A servo's top cover closes its gear room, holds the upper ends of its shafts and bolts it to the user's plate through four holes on 48.8 x 10 mm, in an opening of 41 x 20.5. With heights from the servo's underside and x from its middle, it meets the 40.1 x 20 middle case at height 13, over a ribbed deck 37.7 x 17.6 and 2.6 high, and takes two 3.8 x 1.5 bushes at x = -9.8 and -0.8 and a 10 x 2.5 bearing at x = 10.2, all from height 25, with a 6 mm shaft passing out through the bearing. Gears fill the room up to 24.8, four 2 mm thread-forming screws on 35.2 x 15.1 reach 21.2, the arm pulls with 45 N, and a stop pin at 5.6 radius, its top at 23.9, strikes 95 degrees either way with a share of 161 N; yearly need 50,000, for dry but dusty use.

The holes, seats and gear room all open downward, so one core draws them along the shaft axis. The material is PA6-GF30, with 1.1 mm walls and a 1.2 mm roof.

The roof lies at 26.4, but the bush seats end at 26.5 and the bearing at 27.5. A pad up to 27.6 covers the bushes, and a stepped boss up to 28.5 covers the bearing. Crush ribs grip the bearing's outer ring. The shaft hole is 6.2 mm, which leaves a 0.1 mm gap for grease against dust.

The ears are 2.6 mm thick, with holes of 4.4 mm open to the tips. A low rib stiffens each root. Stall torque of 0.9 N m puts 0.9 / 0.0488 = 18 N on each ear, and they share the arm's 45 N.

The screws form 5.7 mm of thread in the corner posts. Two buttresses, tied to the side walls, take the stop pin's upper end.

The part in CadQuery (millimetres):

```python
"""Top cover."""

import cadquery as cq
from math import cos, radians, sin, sqrt, tan

LENGTH, WIDTH, HEIGHT = 40.1, 20, 28.5
UPPER_SEAM = 13
TOP = 26.4
CORNER_R = 1.1
TOP_EDGE_R = 0.8
DRAFT = 0.6
WALL, ROOF = 1.1, 1.2
LEAD_IN, FLOOR_R = 0.3, 0.35
CRUSH, CRUSH_RIB_R, SEAT_RIBS = 0.04, 0.3, 8  # crush ribs take the play out of the moulded seats
MOTOR_SLOPE_X, MOTOR_SLOPE_DROP = -15.5, 1.0
LEAD_SLOPE_X, LEAD_SLOPE_DROP, SLOPE_BLEND_R = 14, 1.9, 10
EAR_SPAN, EAR_W, EAR_T, EAR_TOP, EAR_R = 54, 18.4, 2.6, 20, 0.8
EAR_ROOT_W, EAR_FLARE, EAR_BLEND_R = 19.2, 2, 0.7
MOUNT_PITCH_X, MOUNT_PITCH_Y, MOUNT_D, MOUNT_SLOT = 48.8, 10, 4.4, 2.3
RIB_L, RIB_W, RIB_H, RIB_R, RIB_BLEND_R = 4.2, 1.9, 1.3, 0.3, 0.5
PAD_W, PAD_TOP, PAD_FOOT_X, PAD_START_X, PAD_END_X, PAD_EDGE_R = 16, 27.6, -19.2, -15.7, 2.6, 0.2
PAD_FOOT_W, PAD_FLARE_X = 18, -12  # the pad widens toward the foot of its ramp
LABEL_X, LABEL_L, LABEL_W, LABEL_R, LABEL_T, LABEL_GAP = -10.3, 9, 13.6, 0.8, 0.125, 0.15
FLUTES, FLUTE_PITCH, FLUTE_W, FLUTE_END_X, FLUTE_L, FLUTE_DEPTH = 6, 2.5, 1.7, 1.5, 6.2, 0.15
STEP_D, STEP_TOP, STEP_EDGE_R, BOSS_D, BOSS_EDGE_R = 14, 27.9, 0.5, 11.4, 0.25
SHAFT_HOLE_D = 6.2  # a narrow, greased gap round the plain journal shields the upper bearing
SCREW_PITCH_X, SCREW_PITCH_Y = 35.2, 15.1
SCREW_HOLE_D, SCREW_PILOT_D, SCREW_PILOT_TOP, SCREW_RELIEF, POST_R = 2.2, 1.6, 24, 2.5, 2

# Pitch diameters, module times count
MOTOR_PINION_D, WHEEL_1_D = 0.3 * 10, 0.3 * 50
PINION_3_D, OUTPUT_WHEEL_D = 0.5 * 12, 0.5 * 32
OUTPUT_X = 10.2
CENTRE_X = OUTPUT_X - (PINION_3_D + OUTPUT_WHEEL_D) / 2
MOTOR_X = CENTRE_X - (MOTOR_PINION_D + WHEEL_1_D) / 2
BUSH_Z = 25
PIN_D = 2
BUSH_D = 3.8
BUSH_L = 1.5
BUSH_PRESS = 0.04
BUSH_BOSS_D = 6
STOP_RADIUS = 5.6
STOP_ANGLE = 95
STOP_PIN_D = 2.06  # its three ridges are drawn as one round, as driven
STOP_X, STOP_Y, STOP_Z, STOP_T, STOP_TIE_T = 4.5, 5.2, 22.55, 1.8, 1

BEARING_OUTSIDE, BEARING_WIDTH, BEARING_OUTER_LAND, UPPER_BEARING_Z = 10, 2.5, 8.9, 25  # MR106
RING_RELIEF = 0.12
SCREWS = [(i * SCREW_PITCH_X / 2, j * SCREW_PITCH_Y / 2) for i in (-1, 1) for j in (-1, 1)]
STOP_PIN_X, STOP_PIN_Y = OUTPUT_X + STOP_RADIUS * cos(radians(STOP_ANGLE)), STOP_RADIUS * sin(radians(STOP_ANGLE))  # at its stop
EAR_UNDER = EAR_TOP - EAR_T


def level(z, x=0, y=0):
    return cq.Workplane("XY", origin=(x, y, z))


def rounded_rect(length, width, radius):
    return cq.Sketch().rect(length, width).vertices().fillet(radius)


def room(inset=0):
    """The inside of a cover, between its walls and corner posts, or an outline that far within it."""
    reach = 10
    post = reach + 2 * (POST_R + inset)
    return (
        cq.Sketch()
        .rect(LENGTH - 2 * (WALL + inset), WIDTH - 2 * (WALL + inset))
        .rarray(SCREW_PITCH_X + reach, SCREW_PITCH_Y + reach, 2, 2)
        .rect(post, post, mode="s")
        .reset()
        .vertices("not(<X or >X or <Y or >Y)")
        .fillet(POST_R + inset)
        .reset()
        .vertices("<X or >X or <Y or >Y")
        .fillet(0.6 - inset)
        .reset()
    )


def roof_line(under=0):
    """The top cover from the side: level in the middle, sloping to both ends."""
    end, top = LENGTH / 2, TOP - under
    side = (
        cq.Sketch()
        .polygon([(-end, UPPER_SEAM), (end, UPPER_SEAM), (end, top - LEAD_SLOPE_DROP), (LEAD_SLOPE_X, top),
                  (MOTOR_SLOPE_X, top), (-end, top - MOTOR_SLOPE_DROP), (-end, UPPER_SEAM)])
        .vertices(">Y")
        .fillet(SLOPE_BLEND_R)
    )
    return cq.Workplane("XZ", origin=(0, WIDTH, 0)).placeSketch(side).extrude(2 * WIDTH)


def roof_edges(body):
    """The edges where a roof meets its walls."""
    roof = [face for face in body.faces().vals() if face.normalAt().z > 0.5]
    return [edge for face in roof for edge in face.Edges()
            if sum(any(edge.isSame(e) for e in other.Edges()) for other in roof) == 1]


def ears():
    """Both ears, flared at their roots."""
    root, tip = LENGTH / 2, EAR_SPAN / 2
    return (
        level(EAR_UNDER)
        .moveTo(root - WALL + 0.2, 0)
        .lineTo(tip, 0)
        .lineTo(tip, EAR_W / 2)
        .lineTo(root + EAR_FLARE, EAR_W / 2)
        .tangentArcPoint((root - 0.4, EAR_ROOT_W / 2), relative=False)
        .lineTo(root - WALL + 0.2, EAR_ROOT_W / 2)
        .close()
        .extrude(EAR_T)
        .mirror("XZ", union=True)
        .edges("|Z and >X")
        .fillet(EAR_R)
        .mirror("YZ", union=True)
    )


def seat(x, y, mouth, diameter, depth):
    """A round seat with a lead-in, sunk from its mouth along +z."""
    r = diameter / 2
    return (
        cq.Workplane("XZ", origin=(x, y, mouth))
        .polyline([(0, 0), (r + LEAD_IN / 2, 0), (r, LEAD_IN), (r, depth), (0, depth)])
        .close()
        .revolve(360, (0, 0, 0), (0, 1, 0))
    )


def ribbed_seat(x, mouth, diameter, depth):
    """A seat on a shaft line, size for size, with crush ribs that grip and centre its part where the moulding comes out wide."""
    ribs = (
        level(mouth + LEAD_IN, x)
        .polarArray(diameter / 2 - CRUSH + CRUSH_RIB_R, 0, 360, SEAT_RIBS)
        .circle(CRUSH_RIB_R)
        .extrude(depth)
    )
    return seat(x, 0, mouth, diameter, depth).cut(ribs)


def pad_plan():
    """The pad from above, flared toward the foot of its ramp."""
    return (
        cq.Workplane("XY")
        .moveTo(PAD_FOOT_X, 0)
        .lineTo(PAD_END_X, 0)
        .lineTo(PAD_END_X, PAD_W / 2)
        .lineTo(PAD_FLARE_X, PAD_W / 2)
        .tangentArcPoint((PAD_FOOT_X, PAD_FOOT_W / 2), relative=False)
        .close()
        .extrude(HEIGHT)
        .mirror("XZ", union=True)
    )


cover = (
    level(UPPER_SEAM)
    .placeSketch(rounded_rect(LENGTH, WIDTH, CORNER_R))
    .extrude(HEIGHT - UPPER_SEAM, taper=DRAFT)
    .intersect(roof_line())
)
cover = cover.newObject(roof_edges(cover)).fillet(TOP_EDGE_R)

# Ears; the end walls under them draw with the core
skirt = (
    level(UPPER_SEAM)
    .placeSketch(rounded_rect(LENGTH, WIDTH, CORNER_R))
    .extrude(EAR_UNDER - UPPER_SEAM, taper=-DRAFT)
    .intersect(cq.Workplane("XY").box(EAR_SPAN, EAR_ROOT_W, 2 * HEIGHT))
)
mounts = level(EAR_UNDER).rarray(MOUNT_PITCH_X, MOUNT_PITCH_Y, 2, 2).circle(MOUNT_D / 2).extrude(EAR_T)
slots = (
    level(EAR_UNDER)
    .rarray(EAR_SPAN, MOUNT_PITCH_Y, 2, 2)
    .rect(EAR_SPAN - MOUNT_PITCH_X, MOUNT_SLOT)
    .extrude(EAR_T)
)
cover = cover.union(skirt).union(ears().cut(mounts).cut(slots))

corner = LENGTH / 2 - (EAR_TOP - UPPER_SEAM) * tan(radians(DRAFT)) - 0.02
blend_x, blend_z = corner + EAR_BLEND_R, EAR_TOP + EAR_BLEND_R - 0.01
blend_w = WIDTH / 2 - CORNER_R + 0.1
blend = (
    cq.Workplane("XZ", origin=(0, blend_w, 0))
    .moveTo(blend_x - 2 * EAR_BLEND_R, blend_z - 2 * EAR_BLEND_R)
    .lineTo(blend_x, blend_z - 2 * EAR_BLEND_R)
    .lineTo(blend_x, blend_z - EAR_BLEND_R)
    .threePointArc((blend_x - EAR_BLEND_R * sqrt(0.5), blend_z - EAR_BLEND_R * sqrt(0.5)),
                   (blend_x - EAR_BLEND_R, blend_z))
    .lineTo(blend_x - 2 * EAR_BLEND_R, blend_z)
    .close()
    .extrude(2 * blend_w)
    .mirror("YZ", union=True)
)
cover = cover.union(blend)

root, tip = LENGTH / 2 - WALL / 2, LENGTH / 2 + RIB_L
run, drop = tip + 1.5 - root, RIB_H + 1
arc_r = (run**2 + drop**2) / (2 * drop)  # level where it leaves the wall
rib = (
    cq.Workplane("XZ", origin=(0, RIB_W / 2, 0))
    .moveTo(root, EAR_TOP + RIB_H)
    .threePointArc((root + run / 2, EAR_TOP + RIB_H - arc_r + sqrt(arc_r**2 - run**2 / 4)), (tip + 1.5, EAR_TOP - 1))
    .lineTo(root, EAR_TOP - 1)
    .close()
    .extrude(RIB_W)
    .edges("%CIRCLE")
    .fillet(RIB_R)
)
# a patch of the ear, into which the rib is blended
patch = level(EAR_TOP - EAR_T / 2, root).box(
    tip + 1.8 - root, RIB_W + 4 * RIB_BLEND_R, EAR_T / 2, centered=(False, True, False)
)
rib = (
    rib.union(patch)
    .faces("+Z")
    .edges()
    .filter(lambda e: abs(e.Center().y) < RIB_W / 2 + 0.1 and e.Center().x < tip + RIB_BLEND_R)
    .fillet(RIB_BLEND_R)
    .mirror("YZ", union=True)
)
cover = cover.union(rib)

# Pad with its ramp, label recess, and flutes that run out toward the label
foot = TOP - MOTOR_SLOPE_DROP + 0.1
pad = (
    cq.Workplane("XZ", origin=(0, WIDTH / 2, 0))
    .polyline([(PAD_FOOT_X, foot - 1), (PAD_END_X, foot - 1), (PAD_END_X, PAD_TOP), (PAD_START_X, PAD_TOP),
               (PAD_FOOT_X, foot)])
    .close()
    .extrude(WIDTH)
    .intersect(pad_plan())
    .edges()
    .filter(lambda e: e.Center().z > foot + 0.1)
    .fillet(PAD_EDGE_R)
)
label = (
    level(PAD_TOP, LABEL_X)
    .placeSketch(rounded_rect(LABEL_L + 2 * LABEL_GAP, LABEL_W + 2 * LABEL_GAP, LABEL_R + LABEL_GAP))
    .extrude(-LABEL_T)
)
flute_plane = cq.Plane(
    origin=(FLUTE_END_X, 0, PAD_TOP - FLUTE_DEPTH), xDir=(FLUTE_L, 0, -FLUTE_DEPTH), normal=(FLUTE_DEPTH, 0, FLUTE_L)
)
flutes = (
    cq.Workplane(flute_plane)
    .center(-(FLUTE_L + 1) / 2, 0)
    .placeSketch(
        cq.Sketch().rarray(1, FLUTE_PITCH, 1, FLUTES).rect(FLUTE_L + 1, FLUTE_W).reset().vertices().fillet(0.6)
    )
    .extrude(1)
)
cover = cover.union(pad).cut(label).cut(flutes)

# Stepped boss
boss_foot = TOP - LEAD_SLOPE_DROP
boss = (
    level(boss_foot, OUTPUT_X)
    .circle(STEP_D / 2)
    .extrude(STEP_TOP - boss_foot)
    .edges(">Z")
    .fillet(STEP_EDGE_R)
    .union(level(boss_foot, OUTPUT_X).circle(BOSS_D / 2).extrude(HEIGHT - boss_foot))
    .edges("%CIRCLE")
    .filter(lambda e: abs(e.radius() - BOSS_D / 2) < 0.01)
    .fillet(BOSS_EDGE_R)
)
cover = cover.union(boss)

# Gear room, cored up into the pad
room_h = TOP - UPPER_SEAM
gear_room = (
    level(UPPER_SEAM)
    .placeSketch(room(), room(room_h * tan(radians(DRAFT))).moved(cq.Location((0, 0, room_h))))
    .loft(ruled=True)
    .intersect(roof_line(ROOF))
)
gear_room = gear_room.newObject(roof_edges(gear_room)).fillet(FLOOR_R)
pad_core = (
    level(PAD_TOP - LABEL_T - ROOF, (PAD_START_X + PAD_END_X) / 2)
    .placeSketch(rounded_rect(PAD_END_X - PAD_START_X - 2 * WALL, PAD_W - 2 * WALL, 1))
    .extrude(-2 * ROOF)
)
cover = cover.cut(gear_room).cut(pad_core)

# Bush bosses, bearing seat and stop buttresses
cover = cover.union(level(BUSH_Z).pushPoints([(MOTOR_X, 0), (CENTRE_X, 0)]).circle(BUSH_BOSS_D / 2).extrude(BUSH_L))
cover = cover.union(level(BUSH_Z, OUTPUT_X).circle(BEARING_OUTSIDE / 2 + WALL).extrude(BUSH_L))
for x in (MOTOR_X, CENTRE_X):
    cover = cover.cut(seat(x, 0, BUSH_Z, BUSH_D - BUSH_PRESS, BUSH_L))
bearing = level(UPPER_BEARING_Z, OUTPUT_X)
cover = (
    cover.cut(ribbed_seat(OUTPUT_X, UPPER_BEARING_Z, BEARING_OUTSIDE, BEARING_WIDTH))
    .cut(bearing.circle((BEARING_OUTSIDE + LEAD_IN) / 2 + 0.1).extrude(-ROOF, combine=False))
    .cut(level(UPPER_BEARING_Z, OUTPUT_X).circle(BEARING_OUTER_LAND / 2).extrude(BEARING_WIDTH + RING_RELIEF))
    .cut(level(UPPER_BEARING_Z, OUTPUT_X).circle(SHAFT_HOLE_D / 2).extrude(HEIGHT - UPPER_BEARING_Z))
)
stop_h = TOP - ROOF + 0.1 - STOP_Z
stops = (
    level(STOP_Z, STOP_X, STOP_Y)
    .box(STOP_PIN_X - PIN_D / 4 - STOP_X, STOP_T, stop_h, centered=False)
    .union(
        level(STOP_Z, STOP_PIN_X - PIN_D, STOP_Y)
        .box(STOP_TIE_T, WIDTH / 2 - WALL + 0.2 - STOP_Y, stop_h, centered=(True, False, False))
    )
    .cut(level(STOP_Z, STOP_PIN_X, STOP_PIN_Y).circle(STOP_PIN_D / 2).extrude(stop_h))
    .mirror("XZ", (0, 0, 0), union=True)
)
cover = cover.union(stops)

# Pilot holes for the case screws
cover = cover.cut(
    level(UPPER_SEAM)
    .pushPoints(SCREWS)
    .circle(SCREW_PILOT_D / 2 + 0.08)
    .extrude(SCREW_PILOT_TOP - UPPER_SEAM, taper=DRAFT)
)
for x, y in SCREWS:
    cover = cover.cut(seat(x, y, UPPER_SEAM, SCREW_HOLE_D, SCREW_RELIEF))

result = cover
```
